- Keeps a cylinder's rod eye on the end of a crank pin.
- Datum: the pin's axis and the eye's free face.
- The pin is 29.94 mm in diameter and runs 22 mm past the eye, after 0.5 mm of play. It can be drilled to suit.
- The eye is 48 mm across and swings on the pin.
- Side load: about 1 kN from misalignment.
- Room: with the cylinder shut, its barrel ends 47 mm from the pin's axis.
- Must come off with hand tools when the cylinder is changed.
- Mud and stones strike it. 300 are needed a year.

The eye needs a broad shoulder that can be removed. A ring with a bolt through ring and pin gives both, and it can't work loose along the pin as a clamped ring could.

It is turned from S355 tube: 30 mm bore, 50 outside, so it covers the 48 mm eye completely. The length is 22 mm, flush with the pin's end, with 0.5 mm chamfers. Powder coating keeps rust off the outside.

The cross hole is 8.2 mm at mid-length, for an M8 bolt. That leaves about 7 mm of ring on each side of it. The bolt is cut by the side load in two places: 1000 / (2 × 33) = 15 MPa at the thread's core. An M8 × 65 spans the 50 mm and leaves enough for a lock nut. Its tip then reaches 40 mm from the axis, inside the 47 mm that is free.

The model, in OpenSCAD:

```openscad
// Crank collar, about the pin's axis; z = 0 is its face toward the eye, 0.5 mm out from the eye's free face.

$fn = 96;
eps = 0.01;

CRANK_PIN_D = 30;
CRANK_BOSS_D = 50;

// A turned ring, with its four edges chamfered.
module ring(d, bore, length, edge = 0.5, start = 0) {
    a = bore / 2;
    b = d / 2;
    end = start + length;
    rotate_extrude()
        polygon([
            [a + edge, start], [b - edge, start],
            [b, start + edge], [b, end - edge],
            [b - edge, end], [a + edge, end],
            [a, end - edge], [a, start + edge]
        ]);
}

CROSS_HOLE = 8.2;
CRANK_COLLAR_L = 22;

difference() {
    ring(CRANK_BOSS_D, CRANK_PIN_D, CRANK_COLLAR_L);
    translate([0, 0, CRANK_COLLAR_L / 2])
        rotate([0, 90, 0])
            cylinder(d = CROSS_HOLE, h = CRANK_BOSS_D + 2 * eps, center = true);
}
```
